Two equal plates form the frame of a gripper's head and carry the jaw pivots between them. The datum is the middle of the plate's rear edge, with x forward and y sideways.

- Rear block: M5 threads at x 5.7, y ±7.5, with 90 degree mouths 6 mm wide. The block sets the plates 19 mm apart.
- Jaw posts: 6.96 mm across and 21 mm long, at x 54, y ±6.75, with M4 threads in their ends. They must be held sideways by the plates themselves.
- Spacer: 7 mm across and 19 mm long, at x 39.5, y 0, with M4 threads.
- Customer's bracket: M4 threads at x 17 and 31, y ±14.
- The jaw pads start at x 63.5 and are taller than the gap.
- Each post pushes outward on each plate with up to 222 N.
- Only the heads of the post screws may stand more than 3 mm above the block.
- 40,000 a year, in a dusty moulding hall.

Flat, full of holes and needed by the ten thousand, the plate is stamped from 2.5 mm DC01 and nickel plated against rust.

It is 60 x 37 mm, so it ends 3.5 mm short of the pads. The front 12 mm taper to 24.5 mm.

Each post sits in a 7.1 mm seat, 1 mm deep, in the inner face. After the lead-ins on both parts about 0.4 mm of wall bears, so 222 N gives 222 / (6.96 x 0.4) = 80 MPa.

A seat leaves 1.5 mm of plate under the screw. A sunk M4 head is 2.3 mm high and would break through the seat's floor 5.7 mm wide, so the posts get plain 4.5 mm holes for button heads. The spacer has no seat, and its screw is sunk. The M5 screws are sunk too, and their cones centre the plate on the block. Their heads reach 0.35 mm through the plate, where they are 5.7 mm wide, into the 6 mm mouths of the block's threads.

The bracket holes are tapped straight into the plate.

The part in CadQuery (millimetres):

```python
"""Side plate D.

The origin is the middle of the rear edge, on the inner face. Here x runs rearward, so the brief's x values are negative.
"""

import cadquery as cq

LEAD_IN = 0.3
WIDTH = 37
MOUNT_M = 4
PLATE_L, PLATE_T, NOSE_L, NOSE_W, PLATE_CORNER_R, PLATE_EDGE_R = 60, 2.5, 12, 24.5, 2, 0.4
PLATE_SCREW_X, PLATE_SCREW_Y, PLATE_SCREW_M = -5.7, 7.5, 5  # tapped right through the block, so the same two holes place both plates
PLATE_MOUNT_X, PLATE_MOUNT_Y = (-17, -31), 14  # four M4 mounting holes
PLATE_MOUNT_MOUTH = 4.4
PIVOT_X, PIVOT_Y = -54, 6.75
CENTRE_POST_X = {"S": -43, "D": -39.5}  # a plain spacer between the plates, without seats
POST_M = {"S": 3, "D": 4}
POST_SEAT_D = 7.1
POST_SEAT = 1
CLEARANCE = {3: 3.8, 4: 4.5, 5: 6.2}
FLAT_HEAD = {3: (5.6, 1.65), 4: (8, 2.3), 5: (10, 2.8)}  # across and high: DIN 965 in M3, DIN 7991 in M4 and M5
SINK_PLAY, SUNK = 0.2, 0.05  # a countersink is so much wider than its head, which lies so far under the face


def half_section(points):
    """The sketch of a round piece about z, from (diameter, z) points."""
    return cq.Workplane("XZ").polyline([(d / 2, z) for d, z in points]).close()


def pocket(d, depth):
    """The room of a flat-bottomed seat with a lead-in, from z = 0 downward."""
    section = half_section([(0, 0), (d + 2 * LEAD_IN, 0), (d, -LEAD_IN), (d, -depth), (0, -depth)])
    return section.revolve(360, (0, 0, 0), (0, 1, 0))


def head_rim(m):
    """The height of a countersunk head's rim, above its 90 degree cone."""
    across, high = FLAT_HEAD[m]
    return high - (across - m) / 2


def countersink(m):
    """The room for a countersunk head, from z = 0 downward: a shallow counterbore for its rim, then the cone."""
    across, rim = FLAT_HEAD[m][0], head_rim(m) + SUNK
    section = half_section([(0, 0), (across + SINK_PLAY, 0), (across + SINK_PLAY, -rim), (across, -rim), (0, -rim - across / 2)])
    return section.revolve(360, (0, 0, 0), (0, 1, 0))


PLATE_SCREWS = [(PLATE_SCREW_X, y) for y in (PLATE_SCREW_Y, -PLATE_SCREW_Y)]
PLATE_MOUNTS = [(x, y) for x in PLATE_MOUNT_X for y in (PLATE_MOUNT_Y, -PLATE_MOUNT_Y)]
PIVOTS = [(PIVOT_X, PIVOT_Y), (PIVOT_X, -PIVOT_Y)]
POSTS = {kind: [*PIVOTS, (x, 0)] for kind, x in CENTRE_POST_X.items()}
SUNK_POSTS = {"S": POSTS["S"], "D": POSTS["D"][2:]}


def plate_corners():
    half = [(0, WIDTH / 2), (NOSE_L - PLATE_L, WIDTH / 2), (-PLATE_L, NOSE_W / 2)]
    return half + [(x, -y) for x, y in half[::-1]]


kind = "D"

piece = (
    cq.Workplane("XY")
    .polyline(plate_corners())
    .close()
    .extrude(PLATE_T)
    .edges("|Z")
    .fillet(PLATE_CORNER_R)
    .faces(">Z")
    .edges()
    .fillet(PLATE_EDGE_R)
    .faces(">Z")
    .workplane(origin=(0, 0, 0))
    .pushPoints(POSTS[kind])
    .hole(CLEARANCE[POST_M[kind]])
    .pushPoints(PLATE_SCREWS)
    .hole(CLEARANCE[PLATE_SCREW_M])
)

seat = pocket(POST_SEAT_D, POST_SEAT).rotate((0, 0, 0), (1, 0, 0), 180)
for x, y in PIVOTS:
    piece = piece.cut(seat.translate((x, y, 0)))

for m, places in ((POST_M[kind], SUNK_POSTS[kind]), (PLATE_SCREW_M, PLATE_SCREWS)):
    for x, y in places:
        piece = piece.cut(countersink(m).translate((x, y, PLATE_T)))

result = (
    piece.faces(">Z")
    .workplane(origin=(0, 0, 0))
    .pushPoints(PLATE_MOUNTS)
    .cskHole(MOUNT_M, PLATE_MOUNT_MOUTH, 90)
)
```
